- Job: the front left leg of a free-standing glass door cabinet. It carries its corner and the hinges of two doors.
- Datum: the post's foot and its two outer faces, front and left.
- Front rails enter from the right. Their round-edged tenons are 7.8 thick, 25 long and centred 12.5 behind the front; heights 37.8, 27.8 and 77.8, centred 55, 635 and 1239 up.
- Side rails enter from behind, with like tenons centred 12.5 from the left face; heights 43.8 and 77.8, centred 58 and 1239 up.
- Between the side rails, a panel's tongue, 7.8 thick and 9 deep, in line with their tenons.
- Shelves are notched 50.5 from both outer faces, with a corner radius of 6.
- Four hinge leaves lie on the right face, centred 176, 519, 751 and 1094 up. Each has three 3 mm screws, 22 apart and 11 behind the front, 14 deep in the post.
- The cabinet's top rests 1290 up.
- Under the foot, a felt pad 40 x 40 x 5, centred 25 from the left face and 2 behind the front, so that it reaches out under the plinth. The plinth, 20 thick, is glued to both outer faces from the foot to 70 up.
- Load: 1000 N down, with the cabinet full and 300 N hung on an open door; 300 N sideways at a hinge.
- Damp-mopped floor. 300 a year.

The load hardly matters: 1000 N on more than 2000 mm² is 0.5 MPa. The joints set the size. Mortises 26 deep come in from two faces, and in a 50 x 50 post they pass with about 10 of wood between them. In a 40 post they would meet.

The post is mahogany, which holds hinge screws and stands a damp floor better than board. It is crosscut from planed stock to 1290, and an 8 mm cutter routs the mortises, so their ends are round like the tenons' edges. That leaves 0.1 for glue all round and 1 at the bottom.

A groove 10 deep joins the two side mortises and takes the panel's tongue. The front has no panel and so no groove. The inner corner is rounded to 6 to follow the shelves' notches.

Twelve pilots of 2.1, 16 deep, take the hinge screws. The leaves lie on the plain face, so nothing is recessed.

The part in CadQuery (millimetres):

```python
"""Left front post. Its foot is at z = 0 and its axis is the z axis, so the front face is at y = -25 and the left face at x = -25."""

import cadquery as cq

POST, POST_R = 50, 6  # the inner corner is rounded to suit the boards' notches
STOCK = 25  # thickness of rails and doors
PAD_T = 5  # felt under the foot; the heights of rails and doors below count from the floor
SILL, OPENING_H, MIDDLE_H, HEAD_H = 85, 535, 40, 100
DECK_Z = SILL + OPENING_H + MIDDLE_H
EAVES = DECK_Z + OPENING_H + HEAD_H
MIDDLES = (SILL + OPENING_H / 2, DECK_Z + OPENING_H / 2)
BOTTOM_RAIL = (35, SILL)  # its lower edge is behind the plinth
MIDDLE_RAIL = (DECK_Z - MIDDLE_H, DECK_Z)
HEAD_RAIL = (EAVES - HEAD_H, EAVES)
LOWER_BACK_RAIL = (55, 115)
UPPER_BACK_RAIL = (EAVES - 50, EAVES)
LOWER_SIDE_RAIL = (BOTTOM_RAIL[0], 95)
UPPER_SIDE_RAIL = HEAD_RAIL
FRONT_RAILS = (BOTTOM_RAIL, MIDDLE_RAIL, HEAD_RAIL)
BACK_RAILS = (LOWER_BACK_RAIL, UPPER_BACK_RAIL)
SIDE_RAILS = (LOWER_SIDE_RAIL, UPPER_SIDE_RAIL)
PANEL_EDGES = (LOWER_BACK_RAIL[1], UPPER_BACK_RAIL[0], LOWER_SIDE_RAIL[1], UPPER_SIDE_RAIL[0])
JOINT = 8
MORTISE = 26
SHOULDER, END_SHOULDER = 6, 12  # beside a tenon; more where the mortise is near an end
GROOVE = 10
GAP = 2
DOOR_H = OPENING_H - 2 * GAP
HINGE_Z = DOOR_H / 2 - 94
HINGE_SCREW_Y, HINGE_SCREWS = 11, (-22, 0, 22)
PILOT_3 = 2.1
PILOT_DEPTH = 16


def tenon_span(rail):
    """The heights of the centres of a tenon's round edges, and so of its mortise's round ends."""
    under, over = (GROOVE if z in PANEL_EDGES else END_SHOULDER if z == EAVES else SHOULDER for z in rail)
    return rail[0] + under + JOINT / 2, rail[1] - over - JOINT / 2


def post_slots(rails):
    """From, to and depth of the mortises in one face of a post, and of the groove if two rails frame a panel."""
    slots = [(low - PAD_T, high - PAD_T, MORTISE) for low, high in map(tenon_span, rails)]
    if rails != FRONT_RAILS:
        slots.append((slots[0][1], slots[1][0], GROOVE))
    return slots


side = -1
end = -1

line = (POST - STOCK) / 2
across = cq.Plane(origin=(-side * POST / 2, end * line, 0), xDir=(0, 0, 1), normal=(-side, 0, 0))
along = cq.Plane(origin=(side * line, -end * POST / 2, 0), xDir=(0, 0, 1), normal=(0, -end, 0))

post = (
    cq.Workplane("XY")
    .rect(POST, POST)
    .extrude(EAVES - PAD_T)
    .edges("|Z")
    .edges(cq.selectors.NearestToPointSelector((-side * POST / 2, -end * POST / 2, (EAVES - PAD_T) / 2)))
    .fillet(POST_R)
)
for face, rails in ((across, BACK_RAILS if end > 0 else FRONT_RAILS), (along, SIDE_RAILS)):
    for low, high, depth in post_slots(rails):
        post = (
            post.copyWorkplane(cq.Workplane(face))
            .center((low + high) / 2, 0)
            .slot2D(high - low + JOINT, JOINT)
            .cutBlind(-depth)
        )
if end < 0:
    heights = [z + h + s - PAD_T for z in MIDDLES for h in (-HINGE_Z, HINGE_Z) for s in HINGE_SCREWS]
    hinge_line = cq.Plane(
        origin=(-side * POST / 2, HINGE_SCREW_Y - POST / 2, 0), xDir=(0, 0, 1), normal=(-side, 0, 0)
    )
    post = (
        post.copyWorkplane(cq.Workplane(hinge_line))
        .pushPoints([(z, 0) for z in heights])
        .hole(PILOT_3, PILOT_DEPTH)
    )

result = post
```
